In a robot with an overhanging cross axis, this piece joins that axis to the carriage of the lower one, square in both directions, 60 times a year. From the middle of the carriage's top face, with x to the right and y rearward: the carriage has M5 threads at x ±21.25, y ±20 and 4 mm dowels standing 5 mm proud at x ±21.25, y 5; the cross axis lies on its side, 58 mm wide, with its flat back at y 32 facing rearward and its middle 42.5 mm up, reaches out to the left, and accepts M5 screws and 4 mm dowels along that back as far right as x -18, short of the holes in its right end, and clear of its rail's M4 threads on the middle line at x -126, -86 and -46. It carries 14 N m of sag and a snagged tool's 200 N along x at height -76, or 540 N along y at that height and as far out as x -317 when the lower axis drives, a cable hanger needs two M4 threads underneath at x -81 and -51, y 26, and a cable clip an M3 thread behind at x 22, 33.5 mm up.

The shape is an angle: a foot on the carriage and a wall behind the cross axis. Squareness is its whole job, so I mill it from one block of 6061 and finish both seats square to each other. A welded or bolted angle would need truing afterwards.

Sag and snag add up to 14 + 200 x 0.076 = 29.2 N m, or about 690 N on each pair of carriage screws 42.5 mm apart. The foot is 13 mm thick, which sinks their heads and leaves 0.5 mm under the cross axis. They go in before that axis does.

The wall is 14 mm thick and runs from x -145 to 30, mostly on the overhanging side. Its four M5 screws, in columns at x -130 and -25, go in from behind, so the cross axis comes off without touching the foot. Two dowels 91 mm apart set it level; sag and snag put (14 + 200 x 0.1185) / 0.091, about 410 N, on each.

A snag while the lower axis drives is the hardest case: it twists the foot with 540 x 0.317, about 171 N m. The four carriage screws sit 29.2 mm from their centre; tightened to 6 kN each, they hold 4 x 6000 x 0.15 x 0.0292, about 105 N m, by friction. The carriage dowels take the other 66 N m and the push itself, up to 66 / 0.0425 + 540 / 2, about 1.8 kN each, or 145 MPa of shear. That holds, but the foot first turns through the dowels' play, so check squareness after such a crash. At the wall the worst screw is pulled with 540 x (0.1185 / 0.064 + 0.2395 / 0.21 + 0.25), about 1.75 kN, well under the same 6 kN.

CAD program (CadQuery, mm):

```python
"""XY bracket."""

import math
import cadquery as cq

POST = 60
ROW_X = -POST / 2
EDGE, LEAD_IN, AIR = 0.5, 0.3, 0.3
DOWEL_TIGHT, DOWEL_FREE, DOWEL_IN = 3.99, 4.03, 5  # reamed holes for the 4 x 10 dowels
TABLE_DOWEL = 5
X_TABLE, X_STRIP, X_PAD_PITCH = 52, 32, 40
Y_WIDTH = 58
X_CHANNEL = X_STRIP + 1
X_PAD_Y = (X_TABLE + X_CHANNEL) / 4
XY_LEFT, XY_RIGHT, XY_FRONT, XY_FACE, XY_BACK, XY_FOOT, XY_H = -145, 30, -27, 32, 46, 13, 73  # from the middle of the X table
XY_SCREWS, XY_SCREW_ROW, XY_DOWELS = (-130, -25), 16, (-116, -25)
XY_MIDDLE = XY_FOOT + EDGE + Y_WIDTH / 2
MOTOR_CABLE = 10
CLIP_T = 1
X_CHAIN_LANE = 36
HANGER_SCREW = (15, 26)
HANGER_X = -POST - X_CHAIN_LANE - ROW_X
PITCH = {3: 0.5, 4: 0.7}
CLEARANCE = {5: 5.5}
COUNTERBORE = {5: 9.5}
POINT = math.tan(math.radians(20))  # of a 140 degree drill


def four(p, q):
    return [(i * p, j * q) for i in (-1, 1) for j in (-1, 1)]


def turned(profile):
    """Revolves corners (diameter, z) about z."""
    return (
        cq.Workplane("XZ")
        .polyline([(d / 2, z) for d, z in profile])
        .close()
        .revolve(360, (0, 0, 0), (0, 1, 0))
        .val()
    )


def tapped(m, depth):
    d, drill = m - PITCH[m], depth + 3 * PITCH[m]
    return turned([(0, 0), (m, 0), (m, -depth), (d, -depth), (d, -drill), (0, -drill - POINT * d / 2)])


def reamed(diameter, depth):
    d, drill = round(diameter, 1) - 0.25, depth + 1
    return turned([(0, 0), (diameter + 2 * LEAD_IN, 0), (diameter, -LEAD_IN), (diameter, -depth),
                   (d, -depth), (d, -drill), (0, -drill - POINT * d / 2)])


def cut(body, plane, points, tool):
    """Takes the tool out of the body at each point of the plane."""
    return body.copyWorkplane(plane).pushPoints(points).cutEach(lambda loc: tool.moved(loc), True)


XY_SECTION = [(XY_FRONT, 0), (XY_BACK, 0), (XY_BACK, XY_H), (XY_FACE, XY_H), (XY_FACE, XY_FOOT), (XY_FRONT, XY_FOOT)]


def xy_bracket_holes(body):
    """Two dowels at each joint set the cross axis square and level. What error is left is shimmed between its back and the wall; its screws are reached from the rear with it in place."""
    foot = cq.Workplane("XY", origin=(0, 0, XY_FOOT))
    bottom = cq.Workplane("YX")  # points are (y, x)
    face = cq.Workplane("XZ", origin=(0, XY_FACE, 0))
    back = cq.Workplane("ZX", origin=(0, XY_BACK, 0))  # points are (z, x)

    # table
    body = (
        body.copyWorkplane(foot)
        .pushPoints(four(X_PAD_Y, X_PAD_PITCH / 2))
        .cboreHole(CLEARANCE[5], COUNTERBORE[5], 5.5)
    )
    # pins
    body = cut(body, bottom, [(TABLE_DOWEL, side * X_PAD_Y) for side in (-1, 1)], reamed(DOWEL_FREE, DOWEL_IN + AIR))
    # hanger
    body = cut(body, bottom, [(HANGER_SCREW[1], HANGER_X + side * HANGER_SCREW[0]) for side in (-1, 1)], tapped(4, 8))
    # base
    body = (
        body.copyWorkplane(back)
        .pushPoints([(XY_MIDDLE + side * XY_SCREW_ROW, x) for x in XY_SCREWS for side in (-1, 1)])
        .cboreHole(CLEARANCE[5], COUNTERBORE[5], 5.5)
    )
    # dowel
    body = cut(body, face, [(x, XY_MIDDLE) for x in XY_DOWELS], reamed(DOWEL_TIGHT, DOWEL_IN))
    # clip
    return cut(body, back, [(XY_MIDDLE - clip_reach(MOTOR_CABLE), XY_RIGHT - 8)], tapped(3, 7))


def clip_reach(cable):
    """From a P-clip's screw to the middle of its cable."""
    return cable / 2 + CLIP_T + 3


bracket = (
    cq.Workplane("YZ", origin=(XY_LEFT, 0, 0))
    .polyline(XY_SECTION)
    .close()
    .extrude(XY_RIGHT - XY_LEFT)
)

result = xy_bracket_holes(bracket)
```
